A gripper's drive lever, with a hub 6.2 mm wide and a 2.53 mm hole, rocks 37 degrees on this shaft at 120 cycles a minute and loads it with up to 25 N. The aluminium body is 16.4 mm thick with a 6.4 mm slot at its middle; heights count from the middle plane. A 2.495 mm hole runs down from the top face to a step at -7.0, with its last 0.6 mm or so possibly undersize, and a 1.8 mm hole goes on through the underside; an M2 set screw with a 1.5 mm tip comes in from the front at +5.7, ending 1.05 mm from the shaft's axis. Nothing may stand out of either face, and the shaft must come out again for service; 6,000 a year.

Bending is small: 25 N at the middle of the 6.4 mm slot gives 25 x 6.4 / 4 / 1.5 = 27 MPa. Wear from the rocking lever matters more, so the shaft is turned from 420 stainless, hardened to 54 HRC, ground centreless to 2.48 mm and blackened.

It drops in from the top. A 1.7 mm end, 0.8 long, enters the lower hole, and the shoulder behind it rests on the step. From 2.2 mm at that shoulder a 1 mm taper grows to full size; it finds the lever's hole and clears the undersize end of the body's.

The set screw stands in a neck 2.1 mm in diameter and 2 mm wide. It locks the shaft lengthwise, and any burr it raises stays below the ground surface, so the shaft still slides out. At 15.6 mm long, it ends 0.4 mm inside both faces.

CAD program (build123d, mm):

```python
"""Lever shaft. Along z, about its middle; the thin end points down."""

from build123d import *

LEAD_IN = 0.3
SET_SCREW_Z = 5.7
SHAFT_D, SHAFT_L, SHAFT_EDGE = 2.48, 15.6, 0.15
SHAFT_END_D = 1.7
SHAFT_END_L = 0.8
SHAFT_SHOULDER_D, SHAFT_TAPER_L = 2.2, 1  # the taper finds the lever's hole, and clears the unreamed end of the body's
SHAFT_NECK_D, SHAFT_NECK_W = 2.1, 2
SHAFT_SEAT_Z = SHAFT_END_L - SHAFT_L / 2


def turned(profile):
    """The solid of revolution about z of an outline of (radius, z)."""
    with BuildPart() as piece:
        with BuildSketch(Plane.XZ):
            Polygon(*profile, align=None)
        revolve(axis=Axis.Z)
    return piece.part


r, end, top = SHAFT_D / 2, SHAFT_END_D / 2, SHAFT_L / 2
blank = turned([
    (0, -top), (end - LEAD_IN, -top), (end, LEAD_IN - top), (end, SHAFT_SEAT_Z), (SHAFT_SHOULDER_D / 2, SHAFT_SEAT_Z), (r, SHAFT_SEAT_Z + SHAFT_TAPER_L),
    (r, top - SHAFT_EDGE), (r - SHAFT_EDGE, top), (0, top)])
with BuildPart() as shaft:
    add(blank)
    with BuildSketch(Plane.XY.offset(SET_SCREW_Z)):
        Circle(SHAFT_D)
        Circle(SHAFT_NECK_D / 2, mode=Mode.SUBTRACT)
    extrude(amount=SHAFT_NECK_W / 2, both=True, mode=Mode.SUBTRACT)

result = shaft.part
```
